- One half of a flexible shaft coupling. It passes torque from a keyed shaft through a soft ring to an identical half facing it. Datums: shaft axis and shaft end face.
- Shaft: 100 mm m6. Key: 28 mm wide, square-ended, top 56 mm from the axis, reaching 140 mm back. The half must lock itself axially.
- Ring: ten 42 mm round buffers, 36° apart on a 180 mm circle, 7.5 to 42.5 mm beyond the shaft end. Necks 17 mm wide join them to a 134 mm band. R3 beads in alternate gaps, crests at 69.6 mm radius, 25 mm out, must locate the ring.
- Opposite end: 47 to 53.5 mm away, twisting ±5° without metal contact. If the ring is lost, the halves drive directly.
- Shocks to 5,150 Nm on five buffers; 3,250 rpm, oil mist, nothing projecting.
- Room: 260 mm diameter, 125 mm back; 17 kg.
- 4,000 a year.

Peak torque puts 103 kN on the key and 11.4 kN on each of five claws, with shocks, so I use normalised C45. At 4,000 a year it is forged with its claws, then machined.

The bore's 110 mm length keeps the keyway flank near 178 MPa, against a yield of 305 MPa. A 150 mm boss leaves 18.6 mm over the keyway, enough to sink an M8 x 18 set screw that locks on the key. Only the flange and claws go out to 230 mm, which saves over 16 kg.

The claw flanks are hollowed to 21.2 mm radius, 0.2 mm over the buffers, and wrap them against centrifugal force. Rim windows of 20 mm and inner throats of 26 mm leave room for 5° of twist. Claws 43 mm long cover the ring at a 50 mm gap and still clear the opposite half by 4 mm at 47 mm. A groove 5 mm wide and 1.5 mm deep, 25 mm out, catches the beads. Root radii of 1.5 mm ease the notch.

The model, in FreeCAD:

```python
"""Hub. Axis Z; the flange's inner face is z = 0, the claws point up and the keyway lies toward +X."""

import math

import FreeCAD as App
import Part
from FreeCAD import Vector

FLANGE_D = 230
FLANGE_T = 21.5
FLANGE_EDGE_R = 2
BOSS_D = 150
BOSS_FILLET_R = 16
BOSS_EDGE_R = 3
HUB_L = 110
BORE_D = 100
BORE_CHAMFER = 1.5
KEYWAY_W = 28  # DIN 6885-1, JS9, for a 28 x 16 key
KEYWAY_DEPTH = 6.4
KEYWAY_CORNER_R = 0.5
KEYWAY_FLOOR = BORE_D / 2 + KEYWAY_DEPTH
CLAWS = 5
CLAW_PITCH = 360 / CLAWS
CLAW_L = 43
CLAW_INNER_D = 138
CLAW_ROOT_R = 1.5
CLAW_CORNER_R = 1
CLAW_RUN_OUT = 0.2  # the rounded corners run out beyond the rim
CLAW_TIP_CHAMFER = 0.6
WINDOW_W = 20
THROAT_W = 26  # between the claws' inner lips, which clear the ring's necks at peak twist
LIP_R = 3
HOME_GAP = 1  # halves pushed together, off their shafts
RUNNING_GAP = 7  # as installed: 270 long, shaft ends 50 apart
FLANGE_GAP = CLAW_L + HOME_GAP
RING_Z = (CLAW_L + RUNNING_GAP) / 2  # from the flange's inner face to the middle of the ring
GROOVE_W = 5  # inside the claws, for the ring's beads
GROOVE_D = 141
BUFFER_ANGLE = CLAW_PITCH / 4
RING_D = 222
BUFFER_D = 42
BUFFER_CIRCLE_R = (RING_D - BUFFER_D) / 2
FLANK_R = BUFFER_D / 2 + 0.2  # the claws' hollows
SCREW_D = 8
SCREW_FROM_END = 35
SCREW_Z = SCREW_FROM_END - HUB_L
SCREW_SINK_D = 9

AXIS = Vector(0, 0, 1)
EPS = 1e-4


def make_claw():
    """One claw, centred on +X: what two neighbouring buffers and their windows leave of the rim."""
    inner_r = CLAW_INNER_D / 2
    outer_r = FLANGE_D / 2 + CLAW_RUN_OUT
    throat = THROAT_W / 2
    window = WINDOW_W / 2

    # One flank, from the inside out, along and across the buffer's radius
    flank = [
        Vector(math.sqrt(inner_r**2 - throat**2), -throat, 0),
        Vector(BUFFER_CIRCLE_R - math.sqrt(FLANK_R**2 - throat**2), -throat, 0),
        Vector(BUFFER_CIRCLE_R, -FLANK_R, 0),
        Vector(BUFFER_CIRCLE_R + math.sqrt(FLANK_R**2 - window**2), -window, 0),
        Vector(math.sqrt(outer_r**2 - window**2), -window, 0),
    ]
    turn = App.Rotation(AXIS, BUFFER_ANGLE)
    a = [turn.multVec(p) for p in flank]
    b = [Vector(p.x, -p.y, 0) for p in a]
    section = Part.Wire([
        Part.LineSegment(a[0], a[1]).toShape(),
        Part.Arc(a[1], a[2], a[3]).toShape(),
        Part.LineSegment(a[3], a[4]).toShape(),
        Part.Arc(a[4], Vector(outer_r, 0, 0), b[4]).toShape(),
        Part.LineSegment(b[4], b[3]).toShape(),
        Part.Arc(b[3], b[2], b[1]).toShape(),
        Part.LineSegment(b[1], b[0]).toShape(),
        Part.Arc(b[0], Vector(inner_r, 0, 0), a[0]).toShape(),
    ])
    claw = Part.Face(section).extrude(Vector(0, 0, CLAW_L))

    def uprights(points):
        middles = [p + Vector(0, 0, CLAW_L / 2) for p in points]
        return [e for e in claw.Edges
                if any(e.CenterOfMass.distanceToPoint(m) < EPS for m in middles)]

    claw = claw.makeFillet(LIP_R, uprights([a[1], a[3], b[1], b[3]]))
    return claw.makeFillet(CLAW_CORNER_R, uprights([a[0], a[4], b[0], b[4]]))


def circles(shape, radius):
    return [e for e in shape.Edges
            if isinstance(e.Curve, Part.Circle) and abs(e.Curve.Radius - radius) < EPS]


# Claws with rounded roots, chamfered tips and the groove for the ring
hub = Part.makeCylinder(FLANGE_D / 2 + 2 * CLAW_ROOT_R, HUB_L, Vector(0, 0, -HUB_L))
claw = make_claw()
hub = hub.multiFuse([claw.rotated(Vector(0, 0, 0), AXIS, (i + 0.5) * CLAW_PITCH)
                     for i in range(CLAWS)]).removeSplitter()
roots = [e for e in hub.Edges if abs(e.CenterOfMass.z) < EPS and e.Length < FLANGE_D]
hub = hub.makeFillet(CLAW_ROOT_R, roots)
tips = [e for e in hub.Edges if e.CenterOfMass.z > CLAW_L - EPS]
hub = hub.makeChamfer(CLAW_TIP_CHAMFER, tips)
hub = hub.cut(Part.makeCylinder(GROOVE_D / 2, GROOVE_W, Vector(0, 0, RING_Z - GROOVE_W / 2)))

# Boss, flange and rim
outline = Part.makeCylinder(BOSS_D / 2, HUB_L, Vector(0, 0, -HUB_L))
outline = outline.fuse(
    Part.makeCylinder(FLANGE_D / 2, FLANGE_T + FLANGE_GAP, Vector(0, 0, -FLANGE_T))
).removeSplitter()
for edge_r, edge_z, fillet_r in (
    (BOSS_D / 2, -HUB_L, BOSS_EDGE_R),
    (BOSS_D / 2, -FLANGE_T, BOSS_FILLET_R),
    (FLANGE_D / 2, -FLANGE_T, FLANGE_EDGE_R),
):
    outline = outline.makeFillet(
        fillet_r, [e for e in circles(outline, edge_r) if abs(e.CenterOfMass.z - edge_z) < EPS])
hub = hub.common(outline)

# Bore, keyway and set screw hole
hub = hub.cut(Part.makeCylinder(BORE_D / 2, HUB_L + FLANGE_GAP, Vector(0, 0, -HUB_L)))
hub = hub.makeChamfer(BORE_CHAMFER, circles(hub, BORE_D / 2))

keyway = Part.makeBox(KEYWAY_FLOOR, KEYWAY_W, HUB_L, Vector(0, -KEYWAY_W / 2, -HUB_L))
keyway = keyway.makeFillet(
    KEYWAY_CORNER_R,
    [e for e in keyway.Edges
     if e.CenterOfMass.x > KEYWAY_FLOOR - EPS and abs(e.CenterOfMass.y) > EPS])
hub = hub.cut(keyway)

screw = Part.makeCylinder(SCREW_D / 2, BOSS_D / 2, Vector(0, 0, SCREW_Z), Vector(1, 0, 0))
# 90 degree countersink, SCREW_SINK_D wide at the boss and running out beyond it
sink = Part.makeCone(SCREW_SINK_D, 0, SCREW_SINK_D,
                     Vector((BOSS_D + SCREW_SINK_D) / 2, 0, SCREW_Z), Vector(-1, 0, 0))
hub = hub.cut(screw.fuse(sink))

result = hub
Part.show(result)
```
